Our quick coupler locks a hose plug with three balls. This note is for the ring that the user pulls back to free them, often with oily fingers.

All positions are from the coupler's mouth. Its body is 13.8 mm across up to 15.9, then 16 up to 20.5, where an 18 mm rim begins. The 3.5 mm balls sit at 4.5. Locked, their outermost points must be held at a radius of 6.95; to let the plug go they need to move out by 0.8. The ring should push them back in by itself when it returns.

A wire ring, 0.7 thick and 14.6 across outside, is snapped on the body at 1.5 and is there to stop the forward travel. A spring, 14.1 inside and 15.7 outside, bears on the step at 15.9 and should be fitted 10 to 11 mm long.

The balls carry 39 N each along the axis. Yearly quantity 30,000.

One stepped bore does all the work. A land of 13.9 mm, from 2 to 5.2, holds the balls at 6.95 radius. In front of it the bore widens at 45 degrees to 16.1. Pulled back 4.3 mm, until it meets the rim, the sleeve brings this wide part over the balls and they can move out.

On the way forward the same 45 degree ramp drives them in, and it comes to rest on the snap ring. The land's back face, at 5.2, takes the spring, which is then 10.7 mm long. Behind it the 16.1 bore houses the spring and runs on the 16 mm part of the body.

Outside, the sleeve is 19.5 mm across with a diamond knurl 0.25 high for oily fingers, and has a plain groove 1.3 wide. The wall under the knurl is still 1.45. It is turned from C360 brass, knurled and nickel plated.

CAD program (FreeCAD, mm):

```python
"""Sleeve. Diamond knurled on both sides of its groove."""

import math
import FreeCAD as App
import Part
from FreeCAD import Vector

COUPLER_D = 16
CAGE_D = 13.8
SLEEVE_D, SLEEVE_FRONT, SLEEVE_BACK = 19.5, -0.2, 16.2
SLEEVE_GROOVE_Z, SLEEVE_GROOVE_W, SLEEVE_GROOVE_D = 4.7, 1.3, 18.5
KNURL_TEETH, KNURL_PITCH, KNURL_DEPTH = 54, 1.8, 0.25  # diamonds round the sleeve, their length and their height
LOCK_D, LOCK_FROM, LOCK_TO, FREE_D = CAGE_D + 0.1, 2, 5.2, COUPLER_D + 0.1
SLEEVE = [(SLEEVE_D - 1.2, SLEEVE_FRONT), (SLEEVE_D, SLEEVE_FRONT + 0.6), (SLEEVE_D, SLEEVE_BACK - 0.6), (SLEEVE_D - 1.2, SLEEVE_BACK)]
SLEEVE_INSIDE = [(FREE_D, SLEEVE_FRONT), (FREE_D, LOCK_FROM - (FREE_D - LOCK_D) / 2), (LOCK_D, LOCK_FROM), (LOCK_D, LOCK_TO), (FREE_D, LOCK_TO), (FREE_D, SLEEVE_BACK)]


def turned(outline):
    """The solid between a turned outline and the z axis."""
    points = [Vector(0, 0, outline[0][1]), *[Vector(d / 2, 0, z) for d, z in outline], Vector(0, 0, outline[-1][1])]
    face = Part.Face(Part.makePolygon(points + points[:1]))
    return face.revolve(Vector(0, 0, 0), Vector(0, 0, 1), 360)


def pyramid(base, apex):
    """The solid between a flat polygon and a point."""
    outlines = [base] + [[a, b, apex] for a, b in zip(base, base[1:] + base[:1])]
    faces = [Part.Face(Part.makePolygon(points + points[:1])) for points in outlines]
    return Part.Solid(Part.Shell(faces))


root, across, along = SLEEVE_D / 2 - KNURL_DEPTH, math.pi * SLEEVE_D / KNURL_TEETH / 2, KNURL_PITCH / 2
rows = [(k, SLEEVE_GROOVE_Z + side * (SLEEVE_GROOVE_W / 2 + k * along)) for side in (-1, 1) for k in range(1, int(SLEEVE_BACK / along))]

diamond = pyramid(
    [Vector(root - 0.02, 0.9 * y, 0.9 * z) for y, z in [(across, 0), (0, along), (-across, 0), (0, -along)]],
    Vector(SLEEVE_D / 2, 0, 0),
)
knurl = [
    diamond.rotated(Vector(0, 0, 0), Vector(0, 0, 1), 180 * (k + 2 * tooth) / KNURL_TEETH).translated(Vector(0, 0, z))
    for k, z in rows
    if SLEEVE[1][1] + along < z < SLEEVE[2][1] - along
    for tooth in range(KNURL_TEETH)
]

groove_start = Vector(0, 0, SLEEVE_GROOVE_Z - SLEEVE_GROOVE_W / 2)
groove = Part.makeCylinder(SLEEVE_D / 2, SLEEVE_GROOVE_W, groove_start).cut(
    Part.makeCylinder(SLEEVE_GROOVE_D / 2, SLEEVE_GROOVE_W, groove_start)
)

sleeve = (
    turned([(min(d, 2 * root), z) for d, z in SLEEVE])
    .cut(turned(SLEEVE_INSIDE))
    .cut(groove)
    .fuse(knurl)
)

result = sleeve
Part.show(result)
```
